- Keeps enamelled 0.6 mm wire off the steel of a motor's winding slot. Supply 48 V; windings up to 130 °C.
- The slot is 54 mm long. Its corners, from the motor axis with x along the slot's middle, are (20, ±4.82), (24.32, ±6.61) and (27.06, 0) mm, all rounded 0.5 mm.
- A winding needle enters through a 1.9 mm opening in the middle of the wall at x = 20.
- Moulded insulators cover both ends. They leave 1.2 mm between their undersides and the steel, and must stop the part from sliding out.
- It goes in from one end before winding.
- Eight to a motor, 800,000 a year.

A thin wall matters most, since it takes winding room and stands between copper and steel. Polyester film 0.2 mm thick insulates well at 48 V and folds to the slot's five-sided shape. Blanks are cut on a steel-rule die and folded hot over a form, so the shape stays set.

The liner follows the slot with 0.02 mm of play and slides in from the end. It is 56 mm long, so 1 mm stands out at each end and the wire cannot touch the sharp edge of the steel. The insulators' 1.2 mm space leaves 0.2 mm over each end, enough to trap the film without crushing it.

Its opening is 2.2 mm wide against the steel's 1.9. Each film edge therefore stands 0.15 mm back, out of the needle's way.

CAD program (build123d, mm):

```python
"""Slot liner. Folded film that lines a slot from end to end, open at the mouth for the winding needle."""

from math import cos, radians, sin
from build123d import *

SHEET, STATOR_SHEETS = 0.5, 108
POLES = 8
POLE_W, YOKE_IN, SHOE_BACK = 6.4, 25, 20  # the last two from the axis, to the flats of the slots
SLOT_R = 0.5
LINER_T, LINER_PLAY, LINER_PROUD = 0.2, 0.02, 1
NEEDLE_GAP = 2.2
STACK = STATOR_SHEETS * SHEET
POLE_PITCH = 360 / POLES
LINED = LINER_PLAY + LINER_T
LINER_L = STACK + 2 * LINER_PROUD


def turned(x, y, angle):
    """The point (x, y) turned about the motor's axis."""
    a = radians(angle)
    return x * cos(a) - y * sin(a), x * sin(a) + y * cos(a)


def slot_corners(inset=0.0):
    """The five corners of a winding slot that lies along +X between two poles."""
    half = radians(POLE_PITCH / 2)
    flank, back = POLE_W / 2 + inset, YOKE_IN - inset
    neck = (SHOE_BACK + inset - flank * sin(half)) / cos(half)
    lower = [turned(along, flank, -POLE_PITCH / 2) for along in (neck, back)]
    return [*lower, (back / cos(half), 0), *[(x, -y) for x, y in reversed(lower)]]


def slot_outline(inset=0.0):
    with BuildSketch() as slot:
        Polygon(*slot_corners(inset), align=None)
        fillet(slot.vertices(), SLOT_R - inset)
    return slot.sketch


outside, inside = slot_outline(LINER_PLAY), slot_outline(LINED)
with BuildPart() as liner:
    with BuildSketch():
        add(outside)
        add(inside, mode=Mode.SUBTRACT)
        with Locations((SHOE_BACK, 0)):
            Rectangle(POLE_W, NEEDLE_GAP, mode=Mode.SUBTRACT)
    extrude(amount=LINER_L)

result = liner.part
```
